- Shuts the air chamber at the inner end of a moving gripper jaw, and is the stop when the jaw opens.
- Positions are y across and z above the gripper's base.
- Chamber: 63 mm bore at y 0, z 96. Its O-ring lies in a seat 67 mm across and 1.2 deep in the jaw's end, and must be pressed flat.
- The jaw's end has M5 threads at (±23.5, 127.5), (±34.5, 78) and (9, 57.5).
- A 25 mm guide shaft passes at (0, 149); its wiper, 32 mm outside, must not come out.
- Two 20 mm guide shafts pass at (±30, 58).
- The jaw's upper corners stand forward beyond y ±25.5, z 150.
- Closed, 4.5 mm lie between the jaw's end and a fixed plate, whose foot fills z 50 and below in the middle, rising to z 70.5 at y ±39. Fingers sit at z 170.
- Air at 8.3 bar, or a fixed piston pressing with 2.2 kN. Coolant mist.
- 1,000 a year are needed.

Air at 8.3 bar acts on the 67 mm seal circle with 2.9 kN and tries to lift this plate off its O-ring. So stiffness decides. As a disc held at the seal, 4 mm of steel bows about 0.05 mm in the middle. Aluminium would bow three times as far, and lift more between the screws. With 4.5 mm of room, I choose 4 mm S355.

The outline is flat and irregular, which suits laser cutting. The blank is ground flat for the seal, and nickel plated against coolant.

Five countersunk M5 screws surround the seal at a radius of about 39 mm. Their heads lie below the surface, because only 0.5 mm is left to the fixed plate.

The guide window is 29 mm: clear of the shaft, yet small enough to trap the 32 mm wiper. The lower edge stops at z 51 and curves up at the sides to pass the foot and, with 3.5 mm to spare, the two lower guide shafts. The upper corners are cut away for the jaw's, and the top ends at z 169, below the fingers.

CAD program (CadQuery, mm):

```python
"""Inner cover."""

import math
import cadquery as cq

BORE_Z = 96
UPPER_Z = 149
LOWER_Y = 30
LOWER_Z = 58
LEAD = 0.5  # taken off the radius of the lower outer corners
CLEAR = {3: 3.4, 5: 5.5, 8: 8.4, 10: 11, 12: 13}
SINK = {3: 6.9, 5: 11.3, 12: 27}  # countersinks for ISO 10642
COVER_T = 4
HEAD_W = 89
HEAD_Z = 133
BARREL_R, WAIST_ANGLE = 37.5, 10
BUMP_Y, BUMP_Z, BUMP_R = 34.5, 78, 6.5
BLEND_R = 2
COVER_TOP = 169
TAB_Y = 25
CORNER_Z = 149.5
COVER_FOOT = 51
COVER_R = 3.5
LOBE_CLEAR_R = 13.5
INNER_SCREW_AT = [(-23.5, 127.5), (23.5, 127.5), (-BUMP_Y, BUMP_Z), (BUMP_Y, BUMP_Z), (9, 57.5)]
UPPER_WINDOW = 29


def on_barrel(angle):
    """The point (y, z) of the barrel at that angle from +y."""
    return (BARREL_R * math.cos(angle), BORE_Z + BARREL_R * math.sin(angle))


def round_corners(body, points, radius):
    """Fillets the edges along x at these places (y, z), on both sides."""
    return (
        body.edges("|X")
        .filter(
            lambda e: any(
                math.hypot(abs(e.Center().y) - y, e.Center().z - z) < 0.01 for y, z in points
            )
        )
        .fillet(radius)
    )


foot_y, shoulder_z = LOWER_Y - LOBE_CLEAR_R, LOWER_Z + LOBE_CLEAR_R
bump_side = BUMP_Y + BUMP_R
waist = on_barrel(math.radians(WAIST_ANGLE))

# where the screw bump meets the barrel
reach = math.hypot(BUMP_Y, BORE_Z - BUMP_Z)
crease = on_barrel(
    math.atan2(BUMP_Z - BORE_Z, BUMP_Y)
    + math.acos((reach**2 + BARREL_R**2 - BUMP_R**2) / (2 * reach * BARREL_R))
)

# foot, screw bump, barrel, waist and head, from the +y half
cover = (
    cq.Workplane("YZ")
    .moveTo(0, COVER_FOOT)
    .lineTo(foot_y, COVER_FOOT)
    .lineTo(foot_y, shoulder_z)
    .lineTo(bump_side, shoulder_z)
    .lineTo(bump_side, BUMP_Z)
    .tangentArcPoint(crease, relative=False)
    .threePointArc((BARREL_R, BORE_Z), waist)
    .tangentArcPoint((HEAD_W / 2, HEAD_Z), relative=False)
    .lineTo(HEAD_W / 2, CORNER_Z)
    .lineTo(TAB_Y, CORNER_Z)
    .lineTo(TAB_Y, COVER_TOP)
    .lineTo(0, COVER_TOP)
    .close()
    .extrude(COVER_T)
    .mirror("XZ", union=True)
)

cover = round_corners(cover, [(foot_y, shoulder_z)], LOBE_CLEAR_R)
cover = round_corners(cover, [(foot_y, COVER_FOOT)], BUMP_R)
cover = round_corners(cover, [(bump_side, shoulder_z)], BUMP_R - LEAD)
cover = round_corners(cover, [(TAB_Y, CORNER_Z)], COVER_R)
cover = round_corners(cover, [crease, (TAB_Y, COVER_TOP), (HEAD_W / 2, CORNER_Z)], BLEND_R)

cover = (
    cover.copyWorkplane(cq.Workplane("YZ"))
    .moveTo(0, UPPER_Z)
    .circle(UPPER_WINDOW / 2)
    .cutThruAll()
)

# countersunk from the face at x = 0
cover = (
    cover.copyWorkplane(cq.Workplane("ZY"))
    .pushPoints([(z, y) for y, z in INNER_SCREW_AT])
    .cskHole(CLEAR[5], SINK[5], 90)
)

result = cover
```
